Design the silvery sleeve of a pen's push button, which also carries the pocket clip. Datum: its front end, button up.

- Barrel: 9.1 mm bore, covers the first 5.2 mm on the clip's side and 10.4 mm opposite. The clip tilts the button slightly; the front edge must not scrape.
- Stop: a flat nylon face 6.2 mm ahead takes 80 N from this piece.
- Inside: a spring of 6.8 mm outside; from 7.1 mm to the rear end at 18.6 mm, a cap stem of 7.6 mm, pressed in, and rebated up to 15.8 mm to make room for the clip's tabs. The cap's head is 8.6 mm across.
- Clip: two legs 0.61 mm thick, 2.78 mm apart inside, stand at 13.1 to 17.6 mm with their heels 4.0 mm off the axis. Tabs at 13.8 to 15.6 mm go through and spread against the inside.
- Lifting the clip: 4.5 N, 31 mm ahead of the legs.
- The works can't pierce tube. Quantity: 2,000,000 a year.

Aluminium 6061-T6 tube is turned, reamed and parted, and stays bare for a satin silver look. It is 8.9 mm outside with a 7.5 mm bore, which gives 0.2 mm of play in the barrel, a 0.1 mm press on the cap and room for the spring. The 80 N lands on a ring of 12.6 mm², only 6 MPa.

The first 5 mm taper to 8.7 mm, so the front edge stays off the barrel when the clip tilts the button. The last 0.8 mm narrows to the cap's 8.6 mm.

Two flat seats are milled 4.0 mm off the axis for the clip's heels, with a slot through each for its tab. A 0.8 mm cutter makes both, wider than the strip. The land between them is 2.78 mm wide, so the legs hug it and the clip can't swing sideways.

CAD program (OpenSCAD, mm):

```openscad
// Button shell.

$fn = 96;

EDGE = 0.1;  // broken edges
STROKE = 6.2;
SLEEVE_END_AT = 114.7;
SHELL_D = 8.9;
SHELL_END_AT = 139.5;
RIM_L = 0.8;  // the rim tapers to the cap
CAP_D = 8.6;
SHELL_BORE = 7.5;
SHELL_AT = SLEEVE_END_AT + STROKE;  // its front end stops on the nylon face
TAPER_L = 5;  // keeps that end off the barrel as the clip tilts the button
TAPER_H = 0.1;
SHELL_L = SHELL_END_AT - SHELL_AT;
CLIP_AT = 134;
CLIP_T = 0.61;
CLIP_W = 4;
LEG_L = 4.5;
TAB_X = 0.7;
TAB_L = 1.8;
LEG_GAP = CLIP_W - 2 * CLIP_T;
HEEL_Z = 4;  // the legs stand flat on two seats in the shell
SLOT_W = 0.8;
SLOT_L = TAB_L + 0.5;
SEAT_L = LEG_L + SLOT_W;
SLOT_Y = (LEG_GAP + SLOT_W) / 2;
LEG_Z = CLIP_AT - SHELL_AT;
SLOT_Z = LEG_Z + TAB_X + TAB_L / 2;
SEAT_Z = LEG_Z + LEG_L / 2;

module shell_body() {
    rotate_extrude()
        polygon([
            [SHELL_BORE / 2, 0],
            [SHELL_D / 2 - TAPER_H - EDGE, 0],
            [SHELL_D / 2 - TAPER_H + EDGE * TAPER_H / TAPER_L, EDGE],
            [SHELL_D / 2, TAPER_L],
            [SHELL_D / 2, SHELL_L - RIM_L],
            [CAP_D / 2, SHELL_L],
            [SHELL_BORE / 2, SHELL_L],
        ]);
}

// a pair of upright slots, cut outwards along +x from x = bottom
module slots(bottom, z, length) {
    for (y = [-SLOT_Y, SLOT_Y])
        translate([bottom, y, z])
            rotate([90, 0, 90])
                linear_extrude(SHELL_D)
                    hull()
                        for (s = [-1, 1])
                            translate([0, s * (length - SLOT_W) / 2])
                                circle(d = SLOT_W);
}

difference() {
    shell_body();
    slots(HEEL_Z, SEAT_Z, SEAT_L);
    slots(0, SLOT_Z, SLOT_L);
}
```
